- An installer lays eight insulated wires in this part; two closing levers then push it 2.2 forward and the wires enter their terminals.
- Datum (mm): x back from the jack's face, y and z from its axis. Positions are for the closed state.
- Terminals: 0.38 thick in z, at z ±4.8, y ±1.7 and ±4.7; tips at x 24.3. Wires lie along z at x 22.5, 0.9 to 1.45 thick.
- Terminal towers: |z| 3.75 to 5.85, |y| up to 6.9, from a floor at x 20.2 to x 24.5. A key post fills y 6.8 to 8.0, |z| up to 2.
- Levers: pivots at x 14.9, y ±8.9; flat ledges at x 28.3, |z| above 5.2. Together they push 160 N.
- An earthing finger 2.4 wide passes through the +y half to the cable.
- Room: |y| 9.8, |z| 7.4.
- V-0, indoors, 500,000 yearly, 20 rewirings.

The cap touches live terminals and must survive 20 presses, so it is V-0 polycarbonate, moulded with a straight pull.

Each wire lies in flared notches 1.5 mm wide, one on each side of its terminal. Thin ribs narrow them to 0.8 mm and pinch even the 0.9 mm insulation, so wires stay put while the cap is handled. Over every terminal a 1.2 mm wide stuffer, slit for the blade, pushes the wire down close to both faces.

The levers should touch close to their pivots, where they push hardest. So the back rises into ribs at its two ends, rounded at 1.2 mm, which meet the ledges about 2.2 mm inside the pivot line. The middle is hollow, with a gap on the +y side for the earthing finger.

The plate is 1.2 mm thick. A divided hole lets the pairs through, and a well in front of the plate gives them room to fan out. The well is open at one end for the key post. The flat sides serve as a guide for trimming the wires.

CAD program (FreeCAD, mm):

```python
"""Wire cap."""

from math import radians, tan
import FreeCAD as App
import Part
from FreeCAD import Vector

DRAFT = 0.6
CORE_DRAFT = 1.0
HALF_W = 8.3
NOSE_Y = 8.0
WING_Y = 10.7
PRESS_X = 28.35
CABLE_Y = -0.45
COLLAR_END = 39.15
IDC_T = 0.38
IDC_Z, IDC_YS = 4.8, (-4.7, -1.7, 1.7, 4.7)
FLOOR_X1 = 20.2
FLOOR_Y = 8.0
PLASTIC_WALL, PLAY, LEAD_IN = 1.0, 0.1, 0.4
TOWER_X, TOWER_Y, TOWER_T = 24.5, 6.9, 2.1
WIRE_X = 22.5
CAP_PLATE, CAP_Z, CAP_HOLE_Y = 1.2, 6.9, 4.4
CAP_NOTCH, CAP_PINCH, PINCH_T, STUFFER_W = 1.5, 0.8, 0.3, 1.2
CAP_RIB_Z, CAP_RIB_T, NOSE_R, CAP_RELIEF = 5.65, 1.4, 1.2, 0.5
CAP_RESERVE = 0.2
CAP_FLOOR_X = TOWER_X + CAP_RESERVE


def lean(length, angle=DRAFT):
    return length * tan(radians(angle))


def mirrored(half):
    """An outline from its half at v > 0."""
    return half + [(u, -v) for u, v in reversed(half)]


def prism(outline, z, height):
    """An outline in x and y, extruded upwards from z."""
    points = [Vector(u, v, z) for u, v in outline]
    return Part.Face(Part.makePolygon(points + points[:1])).extrude(Vector(0, 0, height))


def block(start, end, y0, y1, z0, z1, r=0):
    """A block along x from start to end, narrowing by the draft, with its long edges rounded."""
    g = lean(abs(end - start))
    a, b = (0, g) if end > start else (g, 0)
    # A wedge narrows along its own y, which is turned to x here, its z to y and its x to z
    solid = Part.makeWedge(
        z0 + a, min(start, end), y0 + a, y0 + b, z0 + b,
        z1 - a, max(start, end), y1 - a, y1 - b, z1 - b,
    )
    solid.rotate(Vector(0, 0, 0), Vector(1, 1, 1), 240)
    if r:
        solid = solid.makeFillet(r, [e for e in solid.Edges if e.BoundBox.XLength > 0.1])
    return solid


def slab(z, thickness):
    """A layer across the whole jack, centred on z."""
    corner = Vector(-COLLAR_END, -WING_Y, z - thickness / 2)
    return Part.makeBox(2 * COLLAR_END, 2 * WING_Y, thickness, corner)


def pair(solid):
    """A feature and its mirror image on the other side of the jack."""
    return solid.fuse(solid.mirror(Vector(0, 0, 0), Vector(0, 0, 1)))


front, plate, wall = FLOOR_X1 + CAP_RESERVE + PLAY, CAP_FLOOR_X + CAP_PLATE, PLASTIC_WALL + PLAY
z0, z1, end = IDC_Z - TOWER_T / 2, IDC_Z + TOWER_T / 2, TOWER_Y
floor, well = WIRE_X + STUFFER_W / 2, z0 - wall

# The wires are cut flush with its sides
y, z = FLOOR_Y + PLAY, CAP_Z + PLAY / 2
cap = block(plate, front, -y, y, -z, z, 0.6)

# Chamfered channels for the towers, and the well where the pairs fan out, open at one end for the key post
g = lean(CAP_FLOOR_X - front)
cap = cap.cut(pair(block(front, CAP_FLOOR_X, -end - 2 * g, end + 2 * g, z0 - 2 * g, z1 + 2 * g, 0.4)))
face = min(cap.Faces, key=lambda f: f.CenterOfMass.x)
rims = [e for wire in face.Wires if not wire.isSame(face.OuterWire) for e in wire.Edges]
cap = cap.makeChamfer(LEAD_IN / 2, rims)
cap = cap.cut(block(front, CAP_FLOOR_X, -end, NOSE_Y + 1, -well, well, 0.5))

# Flared notches, with thin ribs in each wall that pinch the insulation, and stuffers that push each wire on both sides of its terminal
w, p, s = CAP_NOTCH / 2, CAP_PINCH / 2, STUFFER_W / 2
notch = prism(
    mirrored([(front, w + LEAD_IN / 3), (front + LEAD_IN, w + g), (floor, w)]), 0, HALF_W
)
notch = notch.makeFillet(
    s, [e for e in notch.Edges if e.BoundBox.ZLength > 1 and e.CenterOfMass.x > floor - 0.1]
)
pinch = prism(
    mirrored([(front, w + LEAD_IN), (front + 3 * LEAD_IN, p + g / 2), (floor, p)]), 0, HALF_W
)
for z in (z0 - wall / 2, z1 + wall / 2):
    notch = notch.cut(slab(z, PINCH_T).cut(pinch))
stuffer = block(CAP_FLOOR_X, floor + 0.02, -s, s, z0 - 0.3, z1 + 0.3)
stuffer = stuffer.cut(slab(IDC_Z, IDC_T + 2 * PLAY))
notches, stuffers = pair(notch), pair(stuffer)
for y in IDC_YS:
    cap = cap.cut(notches.translated(Vector(0, y, 0))).fuse(stuffers.translated(Vector(0, y, 0)))

# Ribbed back, hollow in the middle, so that the levers' ledges bear on its rounded ends close to the pivots; a gap for the earthing finger
rib, y = CAP_RIB_Z + CAP_RIB_T / 2, FLOOR_Y - PLAY
nose = PRESS_X - lean(y - NOSE_R, CORE_DRAFT)
half = [(plate, y), (nose, y), (nose, y - 2 * NOSE_R), (nose - CAP_RELIEF, y / 2)]
back = prism(mirrored(half), -HALF_W, 2 * HALF_W)
corners = [
    e
    for e in back.Edges
    if e.BoundBox.ZLength > 1 and e.CenterOfMass.x > nose - 0.1 and abs(e.CenterOfMass.y) > y - 0.1
]
back = back.makeFillet(NOSE_R, corners)
back = back.common(block(plate, PRESS_X, -WING_Y, WING_Y, -rib, rib))
u, v = y - wall, rib - CAP_RIB_T
cap = cap.fuse(back)
cap = cap.cut(block(PRESS_X, plate, -u, u, -v, v, 0.5))
cap = cap.cut(block(PRESS_X, plate, 0, WING_Y, -well, well))

# The divided hole for the pairs
z = well - PLAY
hole = Part.makeBox(CAP_PLATE, 2 * CAP_HOLE_Y, 2 * z, Vector(-CAP_PLATE / 2, -CAP_HOLE_Y, -z))
hole = hole.makeFillet(z - 0.2, [e for e in hole.Edges if e.BoundBox.XLength > 0.1])
hole = hole.cut(Part.makeBox(2 * CAP_PLATE, wall, 3 * z, Vector(-CAP_PLATE, -wall / 2, -1.5 * z)))
cap = cap.cut(hole.translated(Vector((CAP_FLOOR_X + plate) / 2, CABLE_Y, 0)))

result = cap.removeSplitter()
Part.show(result)
```
